Each inner carrier of a three-stage planetary gearhead drives the next stage through a small central gear, which is this part. Measure from the carrier's front face. The carrier is 1.5 mm thick, its centre is free for any fixing, and nothing may stand out behind it.

Ahead, from 0.05 to 2.05 mm, lie three planets with 11 teeth of module 0.3, 20° and profile shift +0.29, at 3.45 mm from the axis. They run in a 34-tooth ring, and the stage must reduce 45:11. The next part ahead is 2.1 mm away. Gear and carrier have no bearing and centre themselves on the planets. The harder-worked of the two places sees 0.08 N·m at peak and 480 rpm, in grease. With two per gearhead, 10,000 are needed a year.

A ratio of 45:11 with a 34-tooth ring calls for 11 teeth. A profile shift of 0.29 thickens the roots of so small a gear and brings it into mesh at 3.45 mm.

The fixing has to carry torque through 1.5 mm of carrier. A round press fit would rely on friction, so the teeth simply run on: 2 mm of the length stands ahead to mesh and the last 1.5 mm is a spline, pressed into a toothed hole. That makes the part one uniform profile 3.5 mm long, which is hobbed on the bar and parted off with no shoulder in the hob's way.

The 420 stainless steel is hardened for tooth wear. The 2.72 mm root circle is solid, and 0.08 N·m twists it to only about 20 MPa. Chamfers of 0.15 mm at both ends help it into the planets and into the carrier.

The model, in build123d:

```python
"""Sun. z = 0 is its front end, 2 mm ahead of the carrier's front face, and z points to the rear."""

import math
from build123d import *

EDGE = 0.1  # how far the blank stands outside the tooth tips
SMALL_LEAD = 0.15  # lead-in on the small parts
MODULE, PRESSURE_ANGLE, BACKLASH = 0.3, 20, 0.02
GEAR_TEETH, GEAR_SHIFT = 11, 0.29  # suns and planets alike; the ring has the same shift
GEAR_D = MODULE * (GEAR_TEETH + 2 + 2 * GEAR_SHIFT)
PLANET_W = 2
CARRIER_T = 1.5
SUN_L = CARRIER_T + PLANET_W
UP = (Align.CENTER, Align.CENTER, Align.MIN)


def polar(r, angle):
    return r * math.cos(math.radians(angle)), r * math.sin(math.radians(angle))


def flank(module, teeth, shift, thinning, root_d, tip_d):
    """An involute flank from root to tip: radius, and angle from the middle of the tooth."""
    alpha = math.radians(PRESSURE_ANGLE)
    base = module * teeth / 2 * math.cos(alpha)
    half = (math.pi / 2 + 2 * shift * math.tan(alpha) - thinning / module) / teeth + math.tan(alpha) - alpha
    start = max(base, root_d / 2)
    radii = [root_d / 2] * (root_d / 2 < base) + [start + (tip_d / 2 - start) * f for f in (0, 0.1, 0.3, 0.6, 1)]
    rolls = [math.acos(min(base / r, 1)) for r in radii]
    return [(r, math.degrees(half - math.tan(roll) + roll)) for r, roll in zip(radii, rolls)]


def toothed(side, teeth, turn=0):
    """The outline of a wheel with that flank; the first tooth lies at the angle turn."""
    pitch = 360 / teeth
    (root, foot), (tip, top) = side[0], side[-1]
    radial = abs(side[1][1] - foot) < 1e-6
    with BuildSketch() as wheel:
        with BuildLine():
            for k in range(teeth):
                mid = turn + k * pitch
                for way in (-1, 1):
                    points = [polar(r, mid + way * a) for r, a in side]
                    if radial:
                        Line(*points[:2])
                    Spline(*points[radial:])
                ThreePointArc(polar(tip, mid - top), polar(tip, mid), polar(tip, mid + top))
                ThreePointArc(polar(root, mid + foot), polar(root, mid + pitch / 2), polar(root, mid + pitch - foot))
        make_face()
    return wheel.sketch


GEAR_FLANK = flank(MODULE, GEAR_TEETH, GEAR_SHIFT, BACKLASH, GEAR_D - 4.5 * MODULE, GEAR_D)
length = SUN_L

with BuildPart() as p:
    Cylinder(GEAR_D / 2 + EDGE, length, align=UP)
    chamfer(p.edges().filter_by(GeomType.CIRCLE), SMALL_LEAD + EDGE)
    extrude(toothed(GEAR_FLANK, GEAR_TEETH), length, dir=(0, 0, 1), mode=Mode.INTERSECT)

result = p.part
```
